At the rear of the display engine, the drive motor and its gears need a cover that looks like a gearbox's bell housing. Datum: the crankshaft's axis, x forward, x = 0 at 0.3 behind the crankcase's rear face.

Inside, the gears reach 32 below the axis. The motor, 12 × 10, lies 22 below the axis and ends at x = −40, with wires soldered to its end. Two bosses on the crankcase end at x = −5.7, at y = ±27, z = 0, and take 2.2 × 6.5 tapping screws. The motor's two 1 mm leads leave side by side at y = 14, at the bottom edge, and a tug on them mustn't reach the solder.

Outside, exhaust pipes pass above the axis and 42 to one side of it. Stay in front of x = −65. It carries no load but handling. Indoor use, 30,000 a year.

The gears and the pipes fix the diameter: inside more than 32 in radius, outside less than 42. A cone of 82 at the rim and 74 at the end, 53 long, meets both. It leaves 11 behind the motor for the wires' bend.

It is black ABS with walls of 2. The cone shape gives the mould generous draft, and the end's edge has a radius of 3. Four ribs, 1.5 proud, run along the outside at 45 degrees, where they miss the pipes.

The screws must reach bosses near the rim, so two wells run in from the end face, each to a 2 mm floor on its boss. They are 45 deep, which calls for a long, slim screwdriver.

A notch 3 wide and 2 deep in the rim lets the leads out. A knot behind it takes a tug.

CAD program (FreeCAD, mm):

```python
"""Bell housing. The origin is the brief's, but z runs forward here (the brief's x), x is its y, and y is its z."""

import math
import FreeCAD as App
import Part
from FreeCAD import Vector

WALL = 2
DRAFT = 0.6
CLEAR = 2.7
WELL = 5.4

REAR_SEAT = -121
BELL_X, BELL_D, BELL_END_D, BELL_H = -115.3, 82, 74, 53
BELL_SCREWS = [(-27, 0), (27, 0)]

LEAD_Y = 14
BELL_NOTCH = (LEAD_Y, 4 - BELL_D / 2)


def bell_body(inset=0):
    body = Part.makeCone(
        BELL_END_D / 2 - inset,
        BELL_D / 2 - inset,
        BELL_H - inset,
        Vector(0, 0, inset - BELL_H),
    )
    end_edge = min(body.Edges, key=lambda e: e.CenterOfMass.z)
    return body.makeFillet(3 - inset, [end_edge])


def rectangle(length, width, z):
    x, y = length / 2, width / 2
    return Part.makePolygon([
        Vector(-x, -y, z),
        Vector(x, -y, z),
        Vector(x, y, z),
        Vector(-x, y, z),
        Vector(-x, -y, z),
    ])


# four ribs
rib = Part.makeLoft(
    [rectangle(BELL_D + 3, 3, 0), rectangle(BELL_END_D + 3, 1.8, 3 - BELL_H)],
    True,  # solid
    True,  # ruled
)
bell = bell_body()
for angle in (45, 135):
    bell = bell.fuse(rib.rotated(Vector(0, 0, 0), Vector(0, 0, 1), angle)).removeSplitter()
bell = bell.cut(bell_body(WALL))

# A sunk seat for each screw: it opens at the end, and its floor bears on a boss at seat.
seat = REAR_SEAT - BELL_X
floor = seat - WALL
slope = math.tan(math.radians(DRAFT))
mouth = WELL + 2 * (seat + BELL_H) * slope
bosses, wells, holes = [], [], []
for x, y in BELL_SCREWS:
    end = Vector(x, y, -BELL_H)
    bosses.append(Part.makeCone(mouth / 2 + 1.5, WELL / 2 + 1.5, seat + BELL_H, end))
    wells.append(Part.makeCone(mouth / 2, WELL / 2 + WALL * slope, floor + BELL_H, end))
    holes.append(Part.makeCylinder(CLEAR / 2, WALL, Vector(x, y, floor)))
bell = bell.multiFuse(bosses).removeSplitter().cut(wells).cut(holes)

# Lets a lead through a rim, and stops the knot behind it
notch_x, notch_y = BELL_NOTCH
top = 3 / 2
bottom = top - 2 * math.tan(math.radians(3))
lead_notch = Part.Face(Part.makePolygon([
    Vector(notch_x - top, notch_y - 4, 0),
    Vector(notch_x + top, notch_y - 4, 0),
    Vector(notch_x + bottom, notch_y - 4, -2),
    Vector(notch_x - bottom, notch_y - 4, -2),
    Vector(notch_x - top, notch_y - 4, 0),
])).extrude(Vector(0, 8, 0))

result = bell.cut(lead_notch)
Part.show(result)
```
